This is the front half of a pipe camera's roll unit: it carries the turning camera fork and lights the pipe past it. Take x forward from the front lift pivots and heights from the roll axis. A flat plate with its gasket closes the back at x = -18 mm. Inside turn an 82-tooth gear of 21 mm tip radius, from x = -13.2 to -9.2 mm, and a 10 mm pinion 25 mm above the axis. The spindle runs in a 17 x 26 x 5 mm bearing at x = -1 to 4 mm, behind a 20 x 30 x 5 mm shaft seal; its flange turns from x = 11 mm, and the fork sweeps a radius of 45 mm. Four 7 W lamps have 18 mm boards and 22.8 x 2 mm glasses. The links pivot on M4 screws at x = 0, 15 mm below the axis and 33.5 mm either side. There is room for 45 mm to each side and 70 mm up and down. The unit is charged to 0.3 bar, to IP68; 200 a year.

Bearing, seal, gear room and four hot lamps belong in one tight piece that conducts heat, so I mill it from 6061-T6.

The lamps must look past the fork's 45 mm sweep. I put them 26.5 mm to the side and 44.5 mm above and below, 51.8 mm from the axis, in round pods of 15.5 mm radius. Each has an M24 x 1 thread for a bezel, a ledge for glass and O-ring, and an 18.5 mm well with 5.5 mm of metal behind the board to draw off its heat. A slanted 2.5 mm way takes the wires to the gear room; its drill starts on a 4 mm spot face square to it.

The gear room, 11 mm deep, clears the large gear by 2 mm all round and extends up and down over the pinion and the wire ways. The bearing seat is 25.99 mm. A 1.5 mm lip parts it from the 30 mm seal seat in front.

M3 threads and two dowel holes in the back locate the plate, and blind M4 threads in the flanks take the pivots.

CAD program (build123d, mm):

```python
"""Lamp housing."""

import math
from functools import cache
from build123d import *

PIVOT_REAR, PIVOT_FRONT = (45, 78), (91, 48.5)
AXIS_RISE, HEAD_Y = 15, 33.5
HEAD_PIVOTS = [(PIVOT_REAR[0] - PIVOT_FRONT[0], PIVOT_REAR[1] - PIVOT_FRONT[1] - AXIS_RISE), (0, -AXIS_RISE)]
PLATE_X = (-24, -18.4)
FACE_X = 10.5
GASKET_GAP = 0.4
FRONT_SIDE, FRONT_HUMP = 31, (25, 41, 4)
LAMP_AT, LAMP_R, LAMP_BACK, LAMP_WEB = (26.5, 44.5), 15.5, -7.5, 49
LAMPS = [(a * LAMP_AT[0], b * LAMP_AT[1]) for b in (1, -1) for a in (-1, 1)]
LAMP_LEDGE, LAMP_FLOOR = 1.8, -2
LAMP_THREAD = 24
CAP_PITCH = 1
LAMP_CHAMFER, LAMP_SWEEP = 3, (-48, 150)
LAMP_WAY = ((LAMP_FLOOR, 21.5, 39.5), (-13, 11, 32))  # wire way from a lamp to the gear room
LAMP_WAY_D, LAMP_SPOT_D, LAMP_SPOT_DEPTH = 2.5, 4, 2.5  # its drill starts on a spot face that lies square to it
HEAD_SCREWS = [(s * 20.5, 31) for s in (1, -1)] + [(s * 27.5, -19) for s in (1, -1)]
HEAD_DOWELS = [(s * 28, 3) for s in (1, -1)]
FINE_MODULE = 0.5
ROLL_TEETH = 82
ROLL_BEARING = (17, 26, 5)
ROLL_SEAT = ROLL_BEARING[1] - 0.01
PITCH = {1.6: 0.35, 2: 0.4, 2.5: 0.45, 3: 0.5, 4: 0.7, 5: 0.8, 6: 1, 8: 1.25}


def sin(a):
    return math.sin(math.radians(a))


def cos(a):
    return math.cos(math.radians(a))


def polar(r, a, about=(0, 0)):
    return (about[0] + r * cos(a), about[1] + r * sin(a))


def both(half):
    """An outline from its right half."""
    return [*half, *[(-p[0], *p[1:]) for p in reversed(half)]]


def front(x):
    """A plane across the crawler that looks forward; its axes are y and z."""
    return Plane.YZ.offset(x)


def back(x):
    """The same, looking back; its axes are -y and z."""
    return Plane((x, 0, 0), (0, -1, 0), (-1, 0, 0))


def right(y):
    """A plane that looks to the right; its axes are x and z."""
    return Plane.XZ.offset(y)


def left(y):
    """The right plane turned over about x; its axes are x and -z."""
    return Plane((0, y, 0), (1, 0, 0), (0, 1, 0))


def outline(points):
    """A face through corners (x, y) or (x, y, radius)."""
    with BuildSketch() as s:
        with BuildLine():
            Polyline(*[p[:2] for p in points], close=True)
        make_face()
        for x, y, r in (p for p in points if len(p) > 2):
            fillet(s.vertices().sort_by_distance((x, y, 0))[0], r)
    face = s.sketch.face()
    return face if face.normal_at().Z > 0 else -face


def pad(plane, face, height):
    extrude(plane * face, height, dir=plane.z_dir)


def pocket(plane, face, depth):
    extrude(plane * face, depth, dir=-plane.z_dir, mode=Mode.SUBTRACT)


def turned(profile):
    """A solid about z from a half section of (r, z)."""
    with BuildPart() as p:
        revolve(Plane.XZ * outline(profile), Axis.Z)
    return p.part


def point(d):
    """Length of a 140 degree drill's point."""
    return d / 2 * math.tan(math.radians(20))


@cache
def hole(*steps, tip=False):
    """A stepped hole of (d, depth) below its mouth."""
    depths = [0, *[z for _, z in steps]]
    profile = [(d / 2, -z) for k, (d, _) in enumerate(steps) for z in depths[k:k + 2]]
    return turned([(0, 0), *profile, (0, -depths[-1] - tip * point(steps[-1][0]))])


def tapped(d, depth):
    """A blind thread over its tap drill."""
    return hole((d, depth), (d - PITCH[d], depth + 1.6 * PITCH[d]), tip=True)


def reamed(d, depth):
    return hole((d, depth), (d - 0.2, depth + 0.6), tip=True)


def plain(d, depth):
    return hole((d, depth))


def drill(plane, points, cutter):
    add([plane.location * Pos(*p) * cutter for p in points], mode=Mode.SUBTRACT)


def bevel_rim(part, axis, at, size):
    """Chamfers the outer edge of the flat face that lies at that height."""
    face = part.faces().filter_by(GeomType.PLANE).filter_by(axis).filter_by_position(axis, at - 0.01, at + 0.01).sort_by(SortBy.AREA)[-1]
    chamfer(face.outer_wire().edges(), size)


def tip_r(module, teeth):
    return module * (teeth / 2 + 1)


HOUSING_X = (PLATE_X[0] - GASKET_GAP, PLATE_X[1] + GASKET_GAP)


def front_section():
    y, z, r = FRONT_HUMP
    upper = [(HEAD_Y, FRONT_SIDE, 2), (y, FRONT_SIDE, 3.2), (y, z, r)]
    return outline(both([*[(a, -b, c) for a, b, c in reversed(upper)], *upper]))


def gear_room():
    with BuildSketch() as s:
        Circle(tip_r(FINE_MODULE, ROLL_TEETH) + 2)
        RectangleRounded(30, 72, 4.5)
        fillet([v for v in s.vertices() if abs(abs(v.X) - 15) < 0.01 and abs(v.Y) < 25], 3)
    return s.sketch.face()


def lamp_outline():
    with BuildSketch() as s:
        Rectangle(2 * HEAD_Y, 2 * LAMP_AT[1])
        Rectangle(2 * LAMP_AT[0], 2 * LAMP_WEB)
        with Locations(*LAMPS):
            Circle(LAMP_R)
        fillet([v for v in s.vertices() if abs(abs(v.X) - HEAD_Y) < 0.01 or abs(abs(v.Y) - LAMP_WEB) < 0.01], 9)
    return s.sketch.face()


def lamp_chamfer():
    """The chamfer behind the upper left pod, with the cutter's run-out at both ends."""
    r, c = LAMP_R + 0.5, LAMP_CHAMFER + 0.5
    with BuildPart() as p:
        revolve(Plane.XZ.rotated((0, 0, LAMP_SWEEP[0])) * outline([(r, c), (r - c, 0), (r + c, 0)]), Axis.Z, LAMP_SWEEP[1] - LAMP_SWEEP[0])
        add([Pos(*polar(r, a)) * Rot(0, 0, a + way) * turned([(0, 0), (c, 0), (0, c)]) for a, way in zip(LAMP_SWEEP, (90, -90))])
    return p.part


def lamp_ways():
    """Each wire way, from as far above the lamp's floor as its spot face lies below it, into the gear room."""
    ways = [[Vector(x, math.copysign(y, a), math.copysign(z, b)) for x, y, z in LAMP_WAY] for a, b in LAMPS]
    return [(a + (a - b).normalized() * LAMP_SPOT_DEPTH, b) for a, b in ways]


x = HOUSING_X[1]
corner = front(LAMP_BACK).location * Pos(*LAMP_AT) * lamp_chamfer()
upper = [corner, corner.mirror(Plane.XZ)]
with BuildPart() as p:
    pad(front(LAMP_BACK), lamp_outline(), FACE_X - LAMP_BACK)
    bevel_rim(p, Axis.X, FACE_X, 0.6)
    add([*upper, *[c.mirror(Plane.XY) for c in upper]], mode=Mode.SUBTRACT)
    pad(front(x), front_section(), LAMP_BACK - x)
    # gear room, 6803 seat, lip, seat of the 20 x 30 x 5 shaft seal
    pocket(back(x), gear_room(), 11)
    drill(back(x), [(0, 0)], hole((ROLL_SEAT, 4 - x), (23, 5.5 - x)))
    drill(front(FACE_X), [(0, 0)], plain(30, 5))
    drill(front(FACE_X), LAMPS, hole((LAMP_THREAD, 7), (LAMP_THREAD - CAP_PITCH, FACE_X - LAMP_LEDGE), (18.5, FACE_X - LAMP_FLOOR)))
    for start, end in lamp_ways():
        drill(Plane(start, z_dir=start - end), [(0, 0)], hole((LAMP_SPOT_D, 2 * LAMP_SPOT_DEPTH), (LAMP_WAY_D, (end - start).length)))
    drill(back(x), HEAD_SCREWS, tapped(3, 7.8))
    drill(back(x), HEAD_DOWELS, reamed(3.03, 5.5))
    for side, s in ((right, 1), (left, -1)):
        drill(side(HEAD_Y), [(HEAD_PIVOTS[1][0], s * HEAD_PIVOTS[1][1])], tapped(4, 8.2))

result = p.part
```
